This part is the glowing strip across the brow of an indoor robot. It tells people what the robot is doing, and it should look like one even line, not a row of dots.

It fills a round-ended opening, 280 x 14 mm, in a black plastic wall 3 mm thick. Take the middle of that opening as datum. The wall leans back by 2.7° up to about the datum, then bends further back, to 16° at the opening's top edge. It is also curved in plan: 363 mm outside radius over the middle 178 mm, then 135 mm towards each end.

Coloured LEDs stand on a board whose front edge follows the wall, about 9 mm behind its outer face, over ±126 mm. Another pane is bonded behind the same wall, and its edge comes up to 11 mm below the datum.

The front will be wiped daily and poked by children, and nobody should be able to push the strip in or pick it out. We build 4,000 robots a year, with one strip in each.

An even glow needs a diffuser, so I mould the strip in opal polycarbonate, which also stands poking. A flat strip bent to shape would not follow both radii and the lean, so the moulding has the wall's curve in it.

A plug fills the opening flush with the skin. Its sides run straight back, with 0.7° of draft, and it goes in from behind in one push even at the curved ends. The draft leaves a gap of under 0.2 mm at the ends and about 0.6 mm in the middle, too narrow for a finger to pick at.

Behind the wall a lip, 1.2 mm thick, reaches 2.5 mm past the opening. It takes the glue, in a gap of 0.1 mm, and sets the depth. The lip ends 9.5 mm below the datum and so clears the other pane by 1.5 mm.

In all the strip is 4.3 mm deep, which leaves about 5 mm to the LED board for the light to spread.

The line is not yet even at its ends. The LED board ends at ±126 mm, 14 mm short of each end of the opening, so about the last 11 mm get only slanting light and look dark. I therefore ask the board's designer to run it on to ±138 mm along the same curve, with LEDs right up to its ends, and this must be done before the strip is made. Light that leaves the last LEDs square to the wall then meets it just past the ends of the opening. The strip suits the longer board as it is, with the same 5 mm between them. The model below holds only the strip.

The part in CadQuery (millimetres):

```python
"""Light bar. The front faces -x and z points up; the origin lies on the floor under the middle of the robot, so the brief's datum is at (-208.3, 0, 805.5)."""

import math
import cadquery as cq

HALF_L = 248
CORNER_R, CORNER_X, CORNER_Y = 175, 66, 56
WALL = 3
TRAY_TOP = 274
TOP = 846
SHELL_GAP = 2  # the wall's profile begins this far above TRAY_TOP
BODY = ((14.8, TRAY_TOP + SHELL_GAP), (41, 834), (125, TOP))  # inset, height
KNEE_R = 36
LIGHT_BAR = (280, 14, 805.5)  # width, height, height of the middle
PANE_LAP, PANE_LIP, GLUE = 2.5, 1.2, 0.1


def flank_radius(half, along, across):
    """Radius of a bowed flank that runs into both of its corners without a crease."""
    reach = half - along
    return (reach**2 + across**2 - CORNER_R**2) / (2 * (reach - CORNER_R))


END_R = flank_radius(HALF_L, CORNER_X, CORNER_Y)
END_A = math.degrees(math.asin(CORNER_Y / (END_R - CORNER_R)))
ARCS = [  # centre, radius, from, to
    ((END_R - HALF_L, 0), END_R, 180 - END_A, 180 + END_A),
    ((-CORNER_X, CORNER_Y), CORNER_R, 90, 180 - END_A),
    ((-CORNER_X, -CORNER_Y), CORNER_R, 180 + END_A, 270),
]


def barrel(wall=0):
    """The profile swept round the front of the plan. With wall: the room inside."""
    foot, knee, top = (cq.Vector(-i, z) for i, z in BODY)
    up, back = (knee - foot).normalized(), (top - knee).normalized()
    m, n = cq.Vector(up.y, -up.x), cq.Vector(back.y, -back.x)  # outward normals
    centre = knee - (m + n) * (KNEE_R / (1 + m.dot(n)))
    radius = KNEE_R - wall
    points = [
        foot - m * wall,
        centre + m * radius,
        centre + (m + n).normalized() * radius,
        centre + n * radius,
        top - n * wall,
        cq.Vector(top.x, foot.y),
    ]

    body = cq.Workplane()
    for (x, y), r, a, b in ARCS:
        c, s = math.cos(math.radians(a)), math.sin(math.radians(a))
        p = [(r + v.x, v.y) for v in points]
        sector = (
            cq.Workplane(cq.Plane((x, y, 0), (c, s, 0), (s, -c, 0)))
            .moveTo(*p[0])
            .lineTo(*p[1])
            .threePointArc(p[2], p[3])
            .lineTo(*p[4])
            .lineTo(*p[5])
            .close()
            .revolve(b - a, (0, 0, 0), (0, 1, 0))
        )
        body = body.union(sector) if body.objects else sector
    return body


def front_opening(size, grow=0, taper_from=None):
    width, height, z = size
    return (
        cq.Workplane(cq.Plane((taper_from or -140, 0, z), (0, 1, 0), (-1, 0, 0)))
        .slot2D(width + 2 * grow, height + 2 * grow)
        .extrude(120, taper=0.7 if taper_from else None)
    )


room = barrel(WALL + GLUE + PANE_LIP)
back = front_opening(LIGHT_BAR).cut(room).val().BoundingBox().xmax

result = (
    front_opening(LIGHT_BAR, PANE_LAP)
    .intersect(barrel(WALL + GLUE))
    .union(front_opening(LIGHT_BAR, -GLUE, round(back)).intersect(barrel()))
    .cut(room)
)
```
